Inside a robot's wrist a 15 mm shaft runs in two ball bearings, 15 × 24 × 5 mm, that stand in a second, hollow shaft. The facing sides of the bearings are 85 mm apart. Something has to keep their inner rings at that distance while it turns with the inner shaft at up to 4,300 rpm. The hollow shaft's bore between the bearings is 20 mm and turns at another speed, so it mustn't be touched; its two ends are the shoulders for the outer rings, also 85 mm apart; the bearings' inner rings are about 17.9 mm across at their faces. Axial force stays under 100 N, and the bearings should have 0.02 to 0.05 mm of end play. 300 a year, in grease.

What is needed is a plain tube that presses on the inner rings only. Stock S355 tube of 17.2 × 1 mm fits: its outside stays within the 17.9 mm of the rings and 1.4 mm clear of the hollow shaft, and its 15.2 mm bore slides over the journals.

Strength isn't in question. The section is π × 16.2 × 1 = 51 mm², so 100 N makes 2 MPa.

The length is what counts. End play of a few hundredths can't come from a saw, nor from the tolerances of two shafts added up. So the tube is sawn a little long, and its ends are ground to suit the pair of bearings that it will stand between and the measured distance between the hollow shaft's shoulders, at 85 mm nominal.

The part in CadQuery (millimetres):

```python
"""J6 input spacer. Z runs along the shaft from the wrist's centre, so the tube stands from 38 to 123."""

import cadquery as cq

B6802_BORE, B6802_WIDTH = 15, 5
SHIM = 1
SPACER_TUBES = {30: (33.7, 1.6), 15: (17.2, 1)}
SMALL_MITRE_BACK, SMALL_MITRE_COLLAR = 30, 2       # z runs from the apex to the back of the hub; the teeth push it against a collar of its shaft
SMALL_SEAT_Z = SMALL_MITRE_BACK + SHIM
SPLINE_NECK, SPLINE_LENGTH, SPLINE_NOSE = 8, 8, 3                                       # along a shaft, from its shoulder
END_BEARING = 14
J5_SHOULDER_Z = 118
J5_INPUT_TIP = SMALL_SEAT_Z + SMALL_MITRE_COLLAR
J5_INPUT_END = J5_SHOULDER_Z + SPLINE_NECK + SPLINE_LENGTH + SPLINE_NOSE
INNER_BEARINGS_Z = (J5_INPUT_TIP, J5_INPUT_END - END_BEARING)

first, second = INNER_BEARINGS_Z
d, wall = SPACER_TUBES[B6802_BORE]
tube = (
    cq.Workplane("XY")
    .workplane(offset=first + B6802_WIDTH)
    .circle(d / 2)
    .circle(d / 2 - wall)
    .extrude(second - first - B6802_WIDTH)
)

result = tube
```
